- Closes a mower's battery box and keeps the cells in if the machine rolls over: 8.5 kg at 15 g, or 1.25 kN upward.
- Datum: centre of the tray's underside, X along the box, Z up.
- Tray: open at both ends, X ±136.5; side walls with outer faces at Y ±95.5 and inner faces at ±94, top edge at Z 91.8.
- M4 studs point outward from these walls at X ±70, Z 84.
- Four tray ears, top at Z 1.5, 26 mm wide, at Y −52 and 40, reaching to X ±156. M6 chassis studs with nuts pass through them at X ±147.
- Cells with end padding: 270 mm long, top at Z 77.5; foam above them wants 16 mm.
- Two sockets with 20 mm threads: (−112,±58).
- The lid must lift straight off. Damp, occasional rain.
- 60 boxes a year.

If the lid were held only by the M4 studs near the top, the tray's thin walls would carry the roll-over load. I take it straight down instead. The end walls run to the bottom and turn out into four feet, which lie on the tray's ears under the same M6 nuts. Each foot takes about 310 N.

One 1.5 mm sheet of 304 does it all, laser-cut and bent. It needs no coating against damp. The top's underside lies at Z 93.5, which leaves the foam its 16 mm. The end walls stand 270 mm apart inside and hold the padded cells lengthwise.

Short lips go down outside the tray's walls. Their 4.5 mm slots are open at the foot, so the lid drops over the studs and lifts off again. The feet have slots too, 8 by 6.6 mm, to take up bending error. Relief slots beside each foot keep the bend from tearing the wall.

The model, in build123d:

```python
"""Battery lid. The top's underside lies on z = 0."""

import math
from build123d import *

CLEAR = {3: 3.4, 4: 4.5, 5: 5.5, 6: 6.6, 8: 9, 10: 10.5}  # clearance holes


def both_sides(points):
    """The right half of an outline or hole pattern, and its mirror image."""
    return [*points, *[(-x, y) for x, y in reversed(points)]]


BOX_L = 273
BOX_W = 191
BOX_H = 95
BOX_T = 1.5
EAR_W, EAR_REACH, EAR_X, EAR_YS = 26, 156, 147, (-52, 40)
LID_FOOT_SLOT, LID_RELIEF = 8, (9, 2)  # the lid's feet lie on the tray's ears under the same nuts, and keep the cells in when the mower rolls over
LID_LIP, LID_STUD_X, LID_STUD_Z = 16, 70, 84
SOCKET_AT, CHARGE_SOCKET_AT, SOCKET_D = (-112, -58), (-112, 58), 20


def edge_at(x, y, outward, on=Plane.XY):
    """A sheet's edge: Y points out of the sheet, X runs along the edge."""
    return Plane(on.location * Location((x, y, 0), (0, 0, outward - 90)))


def fold(edge, length, angle, radius, t):
    """The bend on an edge, toward +Z if the angle is positive, and the plane of the flange beyond it."""
    lift = t + radius if angle > 0 else -radius
    with BuildPart() as bend:
        with BuildSketch(Plane(edge.origin + edge.z_dir * t / 2, edge.x_dir, edge.y_dir)):
            Rectangle(length, t)
        revolve(axis=Axis(edge.origin + edge.z_dir * lift, edge.x_dir * math.copysign(1, angle)), revolution_arc=abs(angle))
    return bend.part, Plane(edge.location * Pos(0, 0, lift) * Rot(angle, 0, 0) * Pos(0, 0, -lift))


half_l, half_w = BOX_L / 2 - 2 * BOX_T, BOX_W / 2 - BOX_T
wall_h, foot_from = BOX_H - 3 * BOX_T, BOX_L / 2 + BOX_T
with BuildPart() as lid:
    with BuildSketch():
        Rectangle(2 * half_l, 2 * half_w)
        with Locations(SOCKET_AT, CHARGE_SOCKET_AT):
            Circle(SOCKET_D / 2 + 0.2, mode=Mode.SUBTRACT)
    extrude(amount=BOX_T)
    for side in (-1, 1):
        bend, lip = fold(edge_at(0, side * half_w, side * 90), 2 * half_l - 2, -90, BOX_T, BOX_T)
        add(bend)
        with BuildSketch(lip):
            Rectangle(2 * half_l - 2, LID_LIP, align=(Align.CENTER, Align.MIN))
            with Locations(*both_sides([(LID_STUD_X, LID_LIP)])):
                SlotCenterToCenter(2 * (LID_LIP - (BOX_H - 2 * BOX_T - LID_STUD_Z)), CLEAR[4], rotation=90, mode=Mode.SUBTRACT)
        extrude(amount=BOX_T)
        bend, wall = fold(edge_at(side * half_l, 0, 90 - side * 90), 2 * half_w - 2.4, -90, BOX_T, BOX_T)
        add(bend)
        with BuildSketch(wall):
            Rectangle(2 * half_w - 2.4, wall_h, align=(Align.CENTER, Align.MIN))
            with Locations(*[(-side * y, wall_h) for y in EAR_YS]):
                Rectangle(EAR_W + LID_RELIEF[1], 4 * BOX_T, mode=Mode.SUBTRACT)
                with GridLocations(EAR_W + LID_RELIEF[1], 0, 2, 1):
                    SlotOverall(*LID_RELIEF, rotation=90, mode=Mode.SUBTRACT)
        extrude(amount=BOX_T)
        for y in EAR_YS:
            bend, foot = fold(edge_at(-side * y, wall_h - 2 * BOX_T, 90, wall), EAR_W, 90, BOX_T, BOX_T)
            add(bend)
            with BuildSketch(foot) as outline:
                Rectangle(EAR_W, EAR_REACH - foot_from, align=(Align.CENTER, Align.MIN))
                fillet(outline.vertices().group_by(Axis.Y)[-1], 4)
                with Locations((0, EAR_X - foot_from)):
                    SlotOverall(LID_FOOT_SLOT, CLEAR[6], rotation=90, mode=Mode.SUBTRACT)
            extrude(amount=BOX_T)

result = lid.part
```
